In the pan drive of a robotic camera head, a frameless motor's rotor must be joined to the hollow input of a strain wave reducer. Take the input's end face as zero, upward positive. The input is 32 mm outside and 19 mm in the bore, with six M3 threads, 4.5 mm deep, on a 25.5 mm circle. Its housing ends at -7 mm.

The rotor is a ring of 33 mm bore that must sit from 1.5 to 15.5 mm, and the air gap round it is only 0.6 mm. A fixed cable tube of 18 mm passes up the middle, and a fixed wall closes the space at 23.5 mm. Peak torque is 0.54 N m, at about 330 rpm. It is enclosed and dry. Volume is 150 a year.

Concentricity matters here far more than strength, because a 0.6 mm air gap forgives little. I turn the hub from 6061 bar, which is light on a fast rotor and needs no finish in a dry housing.

A skirt 3 mm deep, bored 32.04 mm, centres it on the reducer's input. The rotor's seat is 32.94 mm, leaving 0.06 mm on the diameter for adhesive. Bonding is enough: 0.54 N m at 16.5 mm radius is 33 N on about 1,450 mm². A 37 mm collar stops the ring at 1.5 mm, so its height needs no gauge.

The 19 mm bore carries on from the reducer's and clears the cable tube by 0.5 mm all round. Six M3 screws pass down through the hub's length from above. Their holes leave 1.5 mm of wall to the bore and 2 mm to the rotor's seat. With the hub ending at 16 mm, their heads reach 19 mm, below the wall.

The part in build123d (millimetres):

```python
"""Pan hub. The rotor is bonded on it, and it is screwed to the reducer's input, whose end face lies at z = 35.5 here."""

from collections import namedtuple
from build123d import *

CLEAR = {3: 3.4, 4: 4.5, 5: 5.5, 6: 6.6}
FIT = 0.04
BOND = 0.06
PAN_IN = (32, 35.5)
PAN_IN_PCD = 25.5
PAN_BORE = 19
Motor = namedtuple("Motor", "outside stack length gap bore rim")
PAN_MOTOR = Motor(60, 10, 19, 43, 33, 1.8)
PAN_MOTOR_Z = 39
PAN_HUB_TOP = 51.5
BELOW = (Align.CENTER, Align.CENTER, Align.MAX)


def circle_of(pcd, count, z=0, start=0):
    return [Rot(0, 0, start + 360 * k / count) * Pos(pcd / 2, 0, z) for k in range(count)]


def outline(points, plane=Plane.XY):
    """A closed sketch through (x, y) or (x, y, corner radius)."""
    with BuildSketch(plane) as shape:
        Polygon(*[p[:2] for p in points], align=None)
        for x, y, radius in [p for p in points if len(p) > 2]:
            fillet(shape.vertices().sort_by_distance((x, y, 0))[0], radius)
    return shape.sketch


def half_section(*steps):
    """The section of a turned piece through (diameter, z) or (diameter, z, chamfer)."""
    corners, points = [Vector(s[0] / 2, s[1]) for s in steps], []
    for k, step in enumerate(steps):
        here, beside = corners[k], (corners[k - 1], corners[(k + 1) % len(steps)])
        points += [here + (other - here).normalized() * step[2] for other in beside] if len(step) > 2 else [here]
    return outline([(p.X, p.Y) for p in points], Plane.XZ)


def drilled(diameter, depth):
    Cylinder(diameter / 2, depth, align=BELOW, mode=Mode.SUBTRACT)


pilot, end = PAN_IN[0] + FIT, PAN_IN[1]
seat, shoulder = PAN_MOTOR.bore - BOND, PAN_MOTOR_Z - 2
with BuildPart() as hub:
    revolve(half_section((PAN_BORE, end), (pilot, end), (pilot, end - 3, 0.3), (37, end - 3), (37, shoulder), (seat, shoulder), (seat, PAN_HUB_TOP, 0.3), (PAN_BORE, PAN_HUB_TOP)), Axis.Z)
    with Locations(*circle_of(PAN_IN_PCD, 6, PAN_HUB_TOP)):
        drilled(CLEAR[3], PAN_HUB_TOP - end)

result = hub.part
```
